Each drive wheel of a 4 kg cleaning robot hangs on an arm that swings about a steel pin. The pin's inner end is fixed. Your part holds the outer end down on the chassis.

Take the seat on the chassis as z = 0 and the screw hole in it as the origin; the hole is a 2.3 mm pilot, 7 mm deep. The pin is 3.95 mm thick and lies along x, with its axis at y = -6.3 and z = 2.1 mm. It ends at x = 2.4 mm. A retaining clip on it has its outer face at x = -3.85 mm. The chassis floor ends at y = 3.9 mm, where the tyre's opening begins. The seat is the top of a pedestal, 6.8 mm along x and 7 mm along y, centred on the hole; a rib 2 mm wide runs on from it to y = -10.2 mm. Past the pin's end, from y = -1 mm toward the pin and beyond it, the floor is 0.6 mm higher, and will be recessed to your outline with 0.3 mm of play. Elsewhere the floor lies 6 mm or more below the seat.

With the loaded robot on one wheel, the pin pulls upward with 50 N. Grit and damp get in. There are two per robot, so 200,000 a year.

A small clamp must resist 50 N beside its only screw. I mould it in nylon with 30% glass, which stays stiff under a lasting screw load.

It is a block 6.6 mm wide, 14.2 mm long and 7 mm high. A groove open at the bottom drops over the pin; its roof lies at 4.07 mm, level with the pin's top, so the pin has no room to lift. Above the groove 2.9 mm of material remains. The width leaves 0.55 mm to the clip.

The pull bends the block about the 3.2 mm screw hole: 50 × 6.3 = 315 N mm on a section of 3.4 × 7 mm gives 11 MPa. The heel is only 3.3 mm behind the screw, so the screw carries about 50 × (6.3 + 3.3) / 3.3 = 145 N. The recess has a wall only past the pin's end, so it is the pin in its groove, with 0.14 mm of play over 5.4 mm, that keeps the block from turning more than 1.5°. The block is symmetrical along the pin, so one mould serves both sides.

The part in build123d (millimetres):

```python
"""Pivot saddle."""

from math import radians, tan
from build123d import *

DRAFT = 1.0
FINE_DRAFT = 0.6
CLEAR = 3.2
PIVOT = (-53, 25)
PIVOT_D = 3.95
SADDLE, SADDLE_W, SADDLE_Z, SADDLE_H = (132.6, -46.7), 6.6, 22.9, 7  # holds the pivot pin's outer end down


def discs(points, d):
    with BuildSketch() as s:
        with Locations(*points):
            Circle(d / 2)
    return s.sketch


def disc(d, at=(0, 0)):
    return discs([at], d)


def slot(a, b, d):
    with BuildSketch() as s:
        SlotCenterPoint(((a[0] + b[0]) / 2, (a[1] + b[1]) / 2), b, d)
    return s.sketch


def outline(*points):
    """A polygon; a third number at a corner is its radius."""
    area = sum(a[0] * b[1] - a[1] * b[0] for a, b in zip(points, points[1:] + points[:1]))
    with BuildSketch() as s:
        Polygon(*[p[:2] for p in points[::1 if area > 0 else -1]], align=None)
        for p in points:
            if len(p) > 2:
                fillet(s.vertices().sort_by_distance((p[0], p[1], 0))[0], p[2])
    return s.sketch


def pad(sketch, start, end, taper=DRAFT, on=Plane.XY, mode=Mode.ADD, mitred=False, r=0):
    """Extrudes a sketch from one level to another; it narrows toward the end, whose edge has the radius r. Mitred, its inside corners stay sharp."""
    with BuildPart() as feature:
        extrude([f if f.normal_at().Z > 0 else -f for f in sketch.faces()], abs(end - start), taper=0 if mitred else taper)
        if mitred:
            draft(feature.faces().sort_by(Axis.Z)[1:-1], Plane.XY, taper)
        if r:
            fillet(feature.faces().sort_by(Axis.Z)[-1].edges(), r)
    solid = feature.part if end > start else feature.part.mirror(Plane.XY)
    add(solid.moved(Location(on.offset(start))), mode=mode)


def pocket(sketch, start, end, taper=DRAFT, on=Plane.XY, mitred=False, r=0):
    pad(sketch, start, end, taper, on, Mode.SUBTRACT, mitred, r)


def bore(points, d, start, end, on=Plane.XY):
    pocket(discs(points, d), start, end, 0, on)


def seat(at, d, mouth, end, land, on=Plane.XY):
    """A bore that is true over its last `land` and opens toward its mouth, as a lead-in and for draft."""
    run = abs(end - mouth) - land
    bore([at], d, mouth, end, on)
    pocket(disc(d + 2 * run * tan(radians(FINE_DRAFT)) + 0.01, at), mouth, mouth + (run if end > mouth else -run), FINE_DRAFT, on)


SIDE_VIEW = Plane.YZ


def saddle_plan(grow=0):
    half, nose = SADDLE_W / 2 + grow, PIVOT[0] - SADDLE[1] - 4.6 - grow
    return outline((-half, nose, 2.4 + grow), (half, nose, 2.4 + grow), (half, half, 0.8), (-half, half, 0.8))


pin, r = (PIVOT[0] - SADDLE[1], PIVOT[1] - SADDLE_Z - 0.07), PIVOT_D / 2 + 0.07
with BuildPart() as p:
    pad(saddle_plan(), 0, SADDLE_H, FINE_DRAFT)
    pocket(slot(pin, (pin[0], -r), 2 * r), -SADDLE_W, SADDLE_W, 0, SIDE_VIEW)
    seat((0, 0), CLEAR, 0, SADDLE_H, 2.9)

result = p.part
```
